In the turning column of an industrial arm, an opening gives access to the screws of the base joint; this part covers it. The opening is 101 mm round, cut off by two flats 86 mm apart, in a level seat between two upright walls 100 mm apart. From the opening's centre, M4 threads lie at ±50 mm along the walls and ±33 mm across. On each stands a spacer 8 mm wide and 2 mm high, and soft foam fills the gap around them. The arm's next link swings 17 mm above the seat at the threads, and comes down to 10 mm at the middle of its front edge, 60 mm from the centre. Coolant jets strike the part, and it comes off for service; 2,000 a year.

What matters here is stiffness between four screws, because the foam pushes back everywhere else. I take 3 mm aluminium 5052-H32. If the foam presses with 30 kPa on a band 8 mm wide, a 20 mm strip of lid over the 100 mm span bends by about 0.1 mm, little against the foam's squeeze.

The outline is 120 × 99 mm with 8 mm corners. It leaves 0.5 mm to each wall, and covers 6.5 mm of seat beyond each flat of the opening. Four 4.5 mm holes clear the M4 screws.

Spacer, lid and a 4 mm screw head add up to 9 mm, so the swinging link clears the screws by about 8 mm. At the front edge only spacer height and lid count, 5 mm, which leaves about 5 mm. The part is flat, so it is laser cut and painted, with no tool to pay for.

The model, in CadQuery:

```python
"""Column lid."""

import cadquery as cq

CLEARANCE = {2: 2.4, 2.5: 2.9, 3: 3.4, 4: 4.5, 5: 5.5, 6: 6.6, 8: 9, 10: 11}
LID, LID_T = (120, 99), 3  # the lid over the column's screws
LID_SCREWS = (50, 33)

result = (
    cq.Workplane("XY")
    .box(*LID, LID_T, centered=(True, True, False))
    .edges("|Z")
    .fillet(8)
    .pushPoints([(u * LID_SCREWS[0], v * LID_SCREWS[1]) for u in (-1, 1) for v in (-1, 1)])
    .circle(CLEARANCE[4] / 2)
    .cutThruAll()
)
```
